- Encloses a wall printer's moving head and carries its sensors and lamp. Datum: front end of the head's chassis plate, middle of its thickness and height; x rearward, y toward the open side, z up, mm.
- Chassis: 185 long here, 6.35 thick, edges at z ±56, with M3 threads in both edges at x 20 and 176.
- Contents reach y 82.5. The front is closed by another plate. Leads and black ink tubes enter at the back, which stays open; the ink dampers inside are opaque.
- One hood on top and one below, each fixed by M3 screws from outside at x 62 and 155, y 10.3 and 70.3. There is no room for a spanner inside.
- The lower hood with its lamp weighs 0.45 kg, centred about x 84, and pulls with up to 24 N.
- The cover must come off without disturbing the chassis.
- Dry rooms, some stray UV light. Yearly need: 300.

A plate closes the front, the back stays open for leads and tubes, and the chassis closes one side, so three walls are enough. I fold them from a single blank of 1.52 mm 5052 with two bends: a channel 185 mm long, 115 mm high and 90 mm deep. It slides over the chassis from the open side and clears the contents by 0.3 mm.

Its upper and lower walls lie on the chassis edges and run a little past them. Four M3 screws go through 3.4 mm holes into the edge threads, so the cover comes off in one piece with both hoods on it.

The hoods need threads that hold without a spanner. Eight 4.2 mm holes, four above and four below, take M3 clinch nuts pressed in from inside. The lower hood's 24 N pulls ahead of the nuts' middle, so the front two carry 24 x (155 - 84) / 93 / 2 = 9 N each and the rear two 3 N each, which is little for an M3 clinch nut.

Laser and press brake need no tooling at this volume. Powder coat finishes it, and the sheet keeps stray UV off the ink from three sides. Some still enters at the open back, where the black tubes and opaque dampers shield the ink.

The model, in CadQuery:

```python
"""Head cover. x and z are the brief's; y starts at the outer face of the side wall and runs toward the chassis, whose middle lies at y 84.3."""

import cadquery as cq

SHEET, BEND_R = 1.52, 1.6  # all covers, and their inside radius
BEND_OUT = SHEET + BEND_R
PLATE, THIN_PLATE = 9.53, 6.35
CLEAR = {3: 3.4, 4: 4.5, 5: 5.5, 6: 6.6, 8: 9}
CLINCH_HOLE = {3: 4.2, 4: 5.4, 6: 8.7}
RAIL_12 = dict(w=12, h=8, waist=10, pitch=25, hole=3.5, head=6, sink=4.5, top=13, gap=3, block_w=27, block_l=45.4, steel_l=32.4, holes=20, thread=3, deep=3.5)
CHASSIS_FAR = -PLATE - RAIL_12["top"]
HEAD_FRONT = -245
HEAD_BACK = -60
HEAD_NEAR = -110
HEAD_FAR = -20
HEAD_H = 115
HEAD_SCREW_X = (-225, -69)
HOOD_X = -136.5
HOOD_Y = -66
HOOD_SCREWS = (93, 60)

half = HEAD_H / 2
length = HEAD_BACK - HEAD_FRONT
depth = HEAD_FAR - HEAD_NEAR

inside = (
    cq.Workplane("XY", origin=(0, SHEET, 0))
    .box(length, depth - SHEET, HEAD_H - 2 * SHEET, centered=(False, False, True))
    .edges("|X and <Y")
    .fillet(BEND_R)
)
cover = (
    cq.Workplane("XY")
    .box(length, depth, HEAD_H, centered=(False, False, True))
    .edges("|X and <Y")
    .fillet(BEND_OUT)
    .cut(inside)
)

# the holes run through both flanges
cover = (
    cover.copyWorkplane(cq.Workplane("XY", origin=(0, 0, half)))
    .pushPoints([(x - HEAD_FRONT, CHASSIS_FAR - THIN_PLATE / 2 - HEAD_NEAR) for x in HEAD_SCREW_X])
    .hole(CLEAR[3])
    .copyWorkplane(cq.Workplane("XY", origin=(HOOD_X - HEAD_FRONT, HOOD_Y - HEAD_NEAR, half)))
    .rarray(*HOOD_SCREWS, 2, 2)
    .hole(CLINCH_HOLE[3])
)

result = cover
```
